A cover closes the battery pocket in the belly of a robot vacuum and holds up a 200 g pack, 71 × 38 mm, through a foam pad. It sits in a recess of 94.4 × 46.4 mm with 4.2 mm corners, 2 mm deep, round a pocket opening of 73 × 39.6 mm. On the recess's long axis, 42.5 mm either side of its centre, are two round pits of 8.6 mm diameter, 2.4 mm deeper than the recess, each with a 2.1 mm bore in its floor. Nothing may stand below the belly, which passes close over rugs. Owners open it with a screwdriver every few years. Make 100,000 a year.

The belly has to stay smooth, so the door is a plain plate 2 mm thick that fills the recess flush, 94 × 46 mm with 0.2 mm of play all round. It is moulded in ABS.

A 2 mm plate can't hide a screw head that is 2.2 mm high. At each end I therefore let a round boss, 8.2 mm across, stand 2.4 mm up into the pit. The head sinks 2.4 mm into it from below, and 2 mm of plastic is left under the head to take the clamping. The holes are 2.9 mm for 2.6 mm thread-forming screws.

The bosses also locate the door before the screws go in. The plate rests on the recess all round, and its inner face stays flat for the foam.

The part in CadQuery (millimetres):

```python
"""Battery door."""

import cadquery as cq

CLEAR_D = 2.9
HEAD_ROOM = 5.6
BATTERY_Y = 79
DOOR, DOOR_SCREWS, DOOR_SINK = (94, 46), [(42.5, BATTERY_Y), (-42.5, BATTERY_Y)], 2.4

screws = [(x, 0) for x, _ in DOOR_SCREWS]

result = (
    cq.Workplane("XY")
    .rect(*DOOR)
    .extrude(2)
    .edges("|Z")
    .fillet(4)
    .faces(">Z")
    .workplane(origin=(0, 0, 0))
    .pushPoints(screws)
    .circle(4.1)
    .extrude(DOOR_SINK)
    .faces("<Z")
    .workplane(origin=(0, 0, 0))
    .pushPoints(screws)
    .cboreHole(CLEAR_D, HEAD_ROOM, DOOR_SINK)
)
```
